A camera hangs under a toy aircraft and tilts by hand from level to 30° down. This is the upper half of its housing, the half it hangs by. Origin on the lens axis under the pivot; y to the rear, z up.

- **Pivot:** a 3 mm sleeve along x at z = 30, 27 mm long, through a fixed barrel that ends at x = ±9.35. A rubber ring at each end needs a face at x = ±9.6 for friction. A fixed plate lies at z = 37.8 and can stop the tilt.
- **Lower half:** joint at z = 0, half widths 16.3, 25.7 and 8 mm at y = -30, 0 and 27.5. Bosses for 2 mm screws at (±17.3, -22) and (0, 18). A rib at (-10, 9) rises to z = -0.8 under the lead.
- **Contents:** a board 26 x 24 x 1.2 mm, front at y = -20; a lens ring's 25.2 mm spigot in front; a 1.8 mm lead entering at (-17, 9).

A 30 N knock, 45 mm below the pivot, puts 1.35 N m into the stop. 50,000 yearly.

The knock goes through the pivot and the stop, so both belong in this half. Two ears rise from the shell and straddle the barrel, with inner faces at 9.6 mm that squeeze the friction rings. Each is 3.8 mm thick at the pivot and cored lower down, which leaves side walls of about 1.4 mm. As drawn, the core stops short of the ear's sloping ends: they stay solid over the full thickness, up to 8 mm long in front and 5 mm at the rear. So does the top 12 mm of the ear, above the core. Both would sink and cool slowly. Before the mould is cut, the core must be lengthened to within 1.4 mm of both ends and slope as they do, or it would break through in front. Above it, the slide that carries the side pin must also sink a pocket 2.4 mm deep into the ear's outer face, with 1.4 mm left at its edges and round the hole. A knock from the front can then still pass down the ear's rear end wall: 1.35 N m at 8 mm is 84 N on each ear, or 16 MPa on 1.4 x 3.7 mm, and ABS yields at about 40 MPa. The ears' tops are arcs of 7.75 mm round the pivot that pass 0.05 mm under the plate. A flat at each end of the arc meets the plate, one at level and one at 30°.

The housing is ABS, moulded with 1.3 mm walls and parted at z = 0. A side pin forms the 3.12 mm hole in each ear.

Three sunk wells take the screws from above. Two notched ribs grip the board's upper edge: their notch is 1.16 mm wide for a 1.2 mm board, so they crush slightly and leave no rattle. Half of a 25.2 mm mouth centres the lens ring. Another rib pinches the lead beside its hole, so a tug does not reach the solder.

CAD program (build123d, mm):

```python
"""Camera top."""

import functools
import math
from build123d import *

SEAM = 138
SIDES = (1, -1)
WALL = 1.4
RIB = 1.0
DRAFT = 0.7
PASS = 2.3
WELL = 4.6
BELLY = [(-43, 32, -50.5, 52.8, 9), (-3, 42, -54.3, 54.3, 14)]
BELLY_Z = BELLY[0][0]
CAMERA_Z = 55.5
CAMERA = [(-30, 16.3, 16.2), (-26, 19.8, 19), (-19, 23.3, 21.7), (-10, 25.4, 23.2), (0, 25.7, 23.5), (10, 23.6, 21.6), (18, 19.8, 18.2), (24, 14.4, 13.3), (27.5, 8, 7.4)]
CAMERA_WALL = 1.3
CAMERA_SCREWS = [(17.3, -22), (-17.3, -22), (0, 18)]
MODULE_Y = -20
MODULE_WIDE = 26
MODULE_HIGH = 24
MODULE_THICK = 1.2
MODULE_GRIP, MODULE_CRUSH, MOUTH_D = 10, 0.04, 25.2
TILT_Z, TILT, TILT_STOP, EAR_IN, EAR_OUT = 30, 30, 9, 9.6, 13.4
BRACKET_THICK = 1.6
BRACKET_PLAY = 0.1
PIVOT_D = 3
LEAD_D, LEAD_HOLE, LEAD_GRIP = 1.8, (-17, 9), -10


def tan(degrees):
    return math.tan(math.radians(degrees))


def pin(x, y, d, z0, z1):
    return Solid.make_cylinder(d / 2, abs(z1 - z0), Plane((x, y, min(z0, z1))))


def post(x, y, d, root, tip, draft=DRAFT):
    """A round boss or core pin along z, d across at its tip."""
    return Solid.make_cone(d / 2 + abs(tip - root) * tan(draft), d / 2, abs(tip - root), Plane((x, y, root), (1, 0, 0), (0, 0, tip - root)))


def rib(x0, x1, y0, y1, root, tip, draft=DRAFT):
    """A drafted block along z, with these sizes at its tip."""
    grown = 2 * abs(tip - root) * tan(draft)
    with BuildPart() as block:
        with BuildSketch(Plane(((x0 + x1) / 2, (y0 + y1) / 2, root), (1, 0, 0), (0, 0, tip - root))):
            Rectangle(abs(x1 - x0) + grown, abs(y1 - y0) + grown)
        extrude(amount=abs(tip - root), taper=draft)
    return block.solid()


def prism(points, plane, start, end):
    """An outline on a plane, drawn out along its normal from start to end."""
    with BuildPart() as part:
        with BuildSketch(plane.offset(start)):
            Polygon(*points, align=None)
        extrude(amount=end - start, dir=plane.z_dir)
    return part.solid()


def well_wall(x, y, mouth, seat):
    """The cup round a sunk screw; its outer floor lies at seat."""
    return post(x, y, WELL + 2.4, mouth, seat)


def well_hole(x, y, mouth, seat):
    way = math.copysign(1, seat - mouth)
    return post(x, y, WELL, mouth, seat - way * WALL).fuse(pin(x, y, PASS, seat - way * (WALL + 1), seat + way * 0.5))


def eased(rows, before=None, after=None, steps=2):
    """More rows, on a smooth curve through the given ones."""
    before = before or [2 * a - b for a, b in zip(rows[0], rows[1])]
    after = after or [2 * a - b for a, b in zip(rows[-1], rows[-2])]
    chain, out = [before, *rows, after], []
    for four in zip(chain, chain[1:], chain[2:], chain[3:]):
        for t in (k / steps for k in range(steps)):
            out.append([b + t * (c - a + t * (2 * a - 5 * b + 4 * c - d + t * (3 * (b - c) + d - a))) / 2 for a, b, c, d in zip(*four)])
    return [*out, list(rows[-1])]


def camera_half(side, inset=0.0):
    """Half of the egg-shaped housing; with inset, the room in it."""
    rows = eased(CAMERA)
    slopes = [(b[1] - a[1]) / (b[0] - a[0]) for a, b in zip([rows[0], *rows], [*rows[1:], rows[-1]])]
    sections = []
    for (y, wide, high), slope in zip(rows, slopes):
        y, less = y + inset * slope / math.hypot(1, slope), inset / math.hypot(1, slope)
        w, h = wide - less, side * (high - less)
        arch = Edge.make_bezier((w, y, 0), (0.985 * w, y, 0.62 * h), (0.5 * w, y, 1.29 * h), (-0.5 * w, y, 1.29 * h), (-0.985 * w, y, 0.62 * h), (-w, y, 0))
        sections.append(Wire([arch, Edge.make_line((-w, y, 0), (w, y, 0))]))
    return Solid.make_loft(sections) & rib(-40, 40, CAMERA[0][0] + inset + 0.4, CAMERA[-1][0] - inset - 0.4, -side, side * 32)


def camera_mouth():
    return Solid.make_cylinder(MOUTH_D / 2, 4, Plane.XZ.offset(-CAMERA[0][0] - 3))


def module_slot(side):
    """Two notched crush ribs grip the edge of the module's board near its corners, and two more its sides"""
    middle, half, edge = MODULE_Y + MODULE_THICK / 2, (MODULE_THICK - MODULE_CRUSH) / 2, MODULE_HIGH / 2 - MODULE_CRUSH
    profile = [(half, edge), (half, edge - 2), (half + 0.5, edge - 3), (half + 0.5, 0)]
    notch = prism([(middle + s * y, side * z) for s in SIDES for y, z in profile[::s]], Plane.YZ, -MODULE_WIDE, MODULE_WIDE)
    grips = [rib(s * MODULE_GRIP - RIB / 2, s * MODULE_GRIP + RIB / 2, middle - 2.8, middle + 3.5, side * 24, side * (edge - 3)).cut(notch) for s in SIDES]
    return [*grips, *(rib(s * (MODULE_WIDE / 2 + 0.06), s * (MODULE_WIDE / 2 + 2), middle - RIB / 2, middle + RIB / 2, side * 24, side * 5) for s in SIDES)]


def lead_grip(side):
    """One of the two ribs that pinch the camera's lead"""
    return rib(LEAD_GRIP - RIB / 2, LEAD_GRIP + RIB / 2, LEAD_HOLE[1] - 2.5, LEAD_HOLE[1] + 2.5, side * 24, side * (LEAD_D / 2 - 0.1))


def ears():
    """Their tops meet the fixed plate at each end of the tilt."""
    r = SEAM + BELLY_Z - BRACKET_PLAY - BRACKET_THICK - CAMERA_Z - TILT_Z - 0.05
    corner, down = Vector(r * math.sin(math.radians(TILT)), TILT_Z + r * math.cos(math.radians(TILT))), Vector(1, 0).rotate(Axis.Z, -TILT)
    with BuildPart() as ear:
        with BuildSketch(Plane.YZ):
            with BuildLine():
                Polyline(corner + down * TILT_STOP, (16, 11.5), (-24.4, 11.5), (-6, TILT_Z + r), (0, TILT_Z + r))
                RadiusArc((0, TILT_Z + r), corner, r)
                Line(corner, corner + down * TILT_STOP)
            make_face()
        extrude(amount=2 * EAR_OUT)
        add(rib(EAR_IN + 10 * tan(DRAFT), EAR_OUT - 10 * tan(DRAFT), -30, 30, 11, TILT_Z + 10), mode=Mode.INTERSECT)
    return [ear.solid(), ear.solid().mirror(Plane.YZ)]


def tilt_hole(reach):
    return Solid.make_cylinder(PIVOT_D / 2 + 0.06, 2 * reach, Plane((-reach, 0, TILT_Z), z_dir=(1, 0, 0)))


def camera_top_skin():
    return camera_half(1).fuse(*ears())


def camera_top_room():
    inside = [*module_slot(1), lead_grip(1), *(well_wall(x, y, 24, 0) for x, y in CAMERA_SCREWS)]
    cored_ears = [rib(s * (EAR_IN + 1.3), s * (EAR_OUT - 1.3), -11, 10, 14, TILT_Z - 4.5) for s in SIDES]
    return camera_half(1, CAMERA_WALL).cut(*inside).fuse(camera_mouth(), *cored_ears)


def camera_top_outside():
    return [*(well_hole(x, y, 24, 0) for x, y in CAMERA_SCREWS), post(*LEAD_HOLE, LEAD_D + 1.4, 24, 10)]


@functools.cache
def make_camera_top():
    with BuildPart() as top:
        add(camera_top_skin())
        add(camera_top_room(), mode=Mode.SUBTRACT)
        add([*camera_top_outside(), tilt_hole(20)], mode=Mode.SUBTRACT)
    return top.part


result = make_camera_top()
```
